A robot's knee motor sticks out from the side of the thigh, and its upper rear rim is what strikes props and floors. Design a bumper for that stretch of rim, something a dealer can swap in minutes. One shape must serve both legs.

Datum: the motor's flat outer face, centred on its axis. The motor is 146 mm across. Its face has six M2.5 threads on a 122 mm circle, 3.5 mm deep, and midway between them six M2.5 cap screws on 141 mm that hold the motor shut and must stay reachable. The threads on 122 mm run right through, and the motor's winding lies 0.5 mm behind them. Cooling grooves start 10 mm behind the face and must stay open.

Cables cross 3.5 mm above the face, and a driver cap 87 mm across stands in the middle. Protect at least 120 degrees of the rim.

The motor runs warm, and stages are dusty. 200 a year.

A bumper should give and be replaced, so it is printed in PA12 and dyed dark; 200 a year would not repay a mould.

It is a flat arc over 140 degrees of the rim, 3 mm thick to pass under the cables. Its outer edge turns down in a 2 mm skirt, 5 mm deep, so a blow from the side lands on nylon as well. The skirt has 0.3 mm of play round the motor and ends 5 mm before the first cooling groove.

The inner radius is 56 mm, well outside the driver cap. Two M2.5 screws at 30 degrees each side of the middle hold it. Cap heads on plain holes would stand 5.5 mm above the face, 2 mm too high for the cables. So both holes have a 90 degree countersink 5.5 mm wide, for flush countersunk screws M2.5 x 6. These go 3 mm into the threads; 8 mm screws would run 1 mm into the winding. Three 5.2 mm holes leave the motor's own screws in reach, and four 11 mm holes lighten it.

The arc is symmetrical about its middle, so the same part fits left and right.

CAD program (build123d, mm):

```python
"""Knee motor guard. Dark, pierced bumper over the upper rear rim of the knee drive, whose screws stay in reach. z runs from the end shield's face."""

import math
from dataclasses import dataclass
from build123d import *

CLEAR = {2.5: 2.9, 3: 3.4, 4: 4.5, 5: 5.5, 6: 6.6}  # ISO 273, medium
SINK = {2.5: 5.2, 3: 6.2, 4: 7.6, 5: 9.2, 6: 11}  # counterbores


@dataclass(frozen=True)
class Bolts:
    """A circle of screws."""
    pcd: float
    m: float
    count: int


@dataclass(frozen=True)
class Driver:
    """A driver board under its cap"""
    name: str
    d: float
    sockets: tuple  # angle and columns of each Micro-Fit socket at the edge
    screws: tuple  # angles
    pin: float  # the motor's three phase pins
    pin_inset: float
    pin_pitch: float
    fet: tuple  # length, width and height of the room for each of the six MOSFETs


SMALL_DRIVER = Driver("Driver", 50, ((-60, 2), (60, 2)), (0, 120, 240), pin=1.2, pin_inset=4.5, pin_pitch=5, fet=(4.5, 5, 1))
LEG_DRIVER = Driver("Leg driver", 82, ((-60, 4), (60, 4), (0, 2)), (-28, 28, 120, 240), pin=3, pin_inset=5.5, pin_pitch=9, fet=(14.2, 11, 2.3))


@dataclass(frozen=True)
class Drive:
    name: str
    d: float  # over the gear section
    body: float  # over the motor section
    shoulder: float  # the face that seats on the link
    mount: Bolts
    out: Bolts
    pilot: float
    out_d: float
    gear_d: float = 0  # this and all below
    gear_end: float = 0
    flange: float = 0  # width of the output bearing
    roller: float = 2.8
    teeth_d: float = 0
    teeth_w: float = 0
    tie: Bolts = None
    stator: float = 0
    stack_at: float = 0
    stack: float = 0
    gap_d: float = 0
    rotor_bore: float = 0
    driver: Driver = SMALL_DRIVER
    ratio: float = 100
    rated: float = 0  # N m at the output
    peak: float = 0
    speed: float = 0  # rad/s at the output

    @property
    def stack_end(self):
        return self.stack_at + self.stack

    @property
    def board_at(self):
        return self.stack_end + (10 if self.driver is LEG_DRIVER else 12)

    @property
    def cap_screws(self):
        return [polar(self.driver.d - 7, 1, angle)[0] for angle in self.driver.screws]


LEG = Drive("Leg drive", d=116, body=146, shoulder=16, mount=Bolts(128, 5, 8), out=Bolts(54, 6, 6), pilot=24, out_d=88,
            gear_d=112, gear_end=16, flange=12, roller=4, tie=Bolts(103, 4, 12),
            stator=136, stack_at=29.5, stack=27, gap_d=112, rotor_bore=102, driver=LEG_DRIVER, ratio=10, rated=80, peak=340, speed=15)
LID_SCREWS = Bolts(141, 2.5, 6)
MOTOR_GUARD = (56, 3, 5)
MOTOR_GUARD_SPAN = 140
MOTOR_GUARD_SCREWS = Bolts(122, 2.5, 6)  # in the end shield; a right or left guard takes two of them
MOTOR_GUARD_SINK = 5.5  # 90 degree countersinks: the screws' heads lie flush, under the cables
SHELL = 2
CUT = Mode.SUBTRACT


def cos(degrees):
    return math.cos(math.radians(degrees))


def sin(degrees):
    return math.sin(math.radians(degrees))


def polar(pcd, count, start=None):
    """Points on a circle; the first lies half a pitch from the first axis unless an angle is given."""
    start = 180 / count if start is None else start
    return [(pcd / 2 * cos(start + 360 * k / count), pcd / 2 * sin(start + 360 * k / count)) for k in range(count)]


def outline(*corners):
    """A polygon through corners (u, v) or (u, v, radius)."""
    with BuildSketch() as sketch:
        Polygon(*[c[:2] for c in corners], align=None)
        for u, v, r in (c for c in corners if len(c) == 3):
            fillet(sketch.vertices().sort_by_distance((u, v, 0))[0], r)
    return sketch.sketch


def across(axis, a, b):
    """The sketch plane and length of a feature from a to b along "x" (sketched in y, z), "y" (x, z), "z" (x, y) or a plane's normal."""
    if isinstance(axis, str):
        a, b = (-a, -b) if axis == "y" else (a, b)
        axis = {"x": Plane.YZ, "y": Plane.XZ, "z": Plane.XY}[axis]
    return axis.offset(min(a, b)), abs(b - a)


def boss(axis, points, d, a, b, mode=Mode.ADD):
    plane, length = across(axis, a, b)
    with Locations(*[plane.location * Pos(*p) for p in points]):
        Cylinder(d / 2, length, align=(Align.CENTER, Align.CENTER, Align.MIN), mode=mode)


def bore(axis, points, d, a, b):
    boss(axis, points, d, a, b, CUT)


def lid_screws():
    return polar(LID_SCREWS.pcd, LID_SCREWS.count, 0)


def motor_guard_screws():
    return polar(MOTOR_GUARD_SCREWS.pcd, MOTOR_GUARD_SCREWS.count)


(inside, thick, skirt), r = MOTOR_GUARD, LEG.body / 2 + 0.3
profile = outline((inside, 0), (r, 0), (r, -skirt), (r + SHELL, -skirt), (r + SHELL, thick, thick), (inside, thick, 1.5))  # low, under the cables
with BuildPart() as guard:
    revolve(Plane.XZ.rotated((0, 0, -MOTOR_GUARD_SPAN / 2)) * profile, Axis.Z, MOTOR_GUARD_SPAN)
    bore("z", lid_screws(), SINK[LID_SCREWS.m], 0, thick)
    bore("z", motor_guard_screws(), CLEAR[MOTOR_GUARD_SCREWS.m], 0, thick)
    with Locations(*[(x, y, thick) for x, y in motor_guard_screws()]):
        Cone(CLEAR[MOTOR_GUARD_SCREWS.m] / 2, MOTOR_GUARD_SINK / 2, (MOTOR_GUARD_SINK - CLEAR[MOTOR_GUARD_SCREWS.m]) / 2,
             align=(Align.CENTER, Align.CENTER, Align.MAX), mode=CUT)
    bore("z", polar(inside + r, 2 * LID_SCREWS.count), 11, 0, thick)

result = guard.part
```
